Design the black pupil of a plush toy's eye, which also holds the whole eye to the face. Heights are from the outside of the fur's backing.

The pupil sits in a coloured iris, 15.4 mm across and 2 mm high. The iris has a 12.3 mm recess with its floor at 0.9 mm, and a 4.9 mm hole through that floor. Behind it come 1 mm of cloth and a felt patch squeezed to 0.8 mm, both with 4 mm holes. Then follows a push-on nylon washer with four springy fingers; they close to a 4.04 mm bore and grip at 6.4 mm below the datum. Cloth thickness varies, so that grip may fall almost a millimetre higher or lower.

A child may pull the eye with 70 N for 10 s. It must look glossy and wet. 100,000 a year.

Gloss and volume point to injection moulding in polystyrene. The pupil is 12.2 mm across and drops into the 12.3 mm recess; its dome rises to 4.2 mm. The gate is on the rim, where the iris hides it.

The stem is one piece with the dome, since a glued stem would put the pull on a joint. At 4 mm diameter, 70 N gives 70 / 12.6 = 5.6 MPa.

Varying cloth is met with three ridges, not one groove. They stand at 5.5, 6.4 and 7.3 mm below the datum, so the fingers latch on the middle one as a rule and on a neighbour with thin or thick cloth. Each ridge is 4.8 mm across, flat toward the face to hold and sloped toward the tip to let the washer ratchet on. It still passes the iris's 4.9 mm hole. Two slides in the mould form the ridges.

The part in CadQuery (millimetres):

```python
"""Eye."""

import math

import cadquery as cq

PLUSH = 1
PUPIL_D = 12.2
EYE_H = 4.2
IRIS_FLOOR = 0.9
STEM_D, RIDGE_D, RIDGE_PITCH, RIDGES, STEM_TIP = 4, 4.8, 0.9, 3, 0.9
PATCH_T = 1
PATCH_SQUEEZE = 0.2
LOCK_H = 4.6
WASHER_DEPTH = PLUSH + PATCH_T - PATCH_SQUEEZE
RIDGE_ZS = [-WASHER_DEPTH - LOCK_H - (k - RIDGES // 2) * RIDGE_PITCH for k in range(RIDGES)]
STEM_L = STEM_TIP - RIDGE_ZS[-1]


def stem(top):
    """A stem with ridges for the lock washer; the last one is its point."""
    steps = [(r, z) for z in RIDGE_ZS for r in (STEM_D / 2, RIDGE_D / 2)]
    return (
        cq.Workplane("XZ")
        .polyline([(0, top), (STEM_D / 2, top), *steps, (STEM_D / 2 - 0.2, -STEM_L), (0, -STEM_L)])
        .close()
        .revolve(360, (0, 0), (0, 1))
    )


r, shoulder = PUPIL_D / 2, IRIS_FLOOR + 0.9
dome_h = EYE_H - shoulder
dome_r = (r**2 + dome_h**2) / (2 * dome_h)
dome_mid = (r / 2, EYE_H - dome_r + math.sqrt(dome_r**2 - (r / 2) ** 2))

eye = (
    cq.Workplane("XZ")
    .moveTo(0, IRIS_FLOOR)
    .lineTo(r, IRIS_FLOOR)
    .lineTo(r, shoulder)
    .threePointArc(dome_mid, (0, EYE_H))
    .close()
    .revolve(360, (0, 0), (0, 1))
    .union(stem(IRIS_FLOOR))
)

result = eye
```
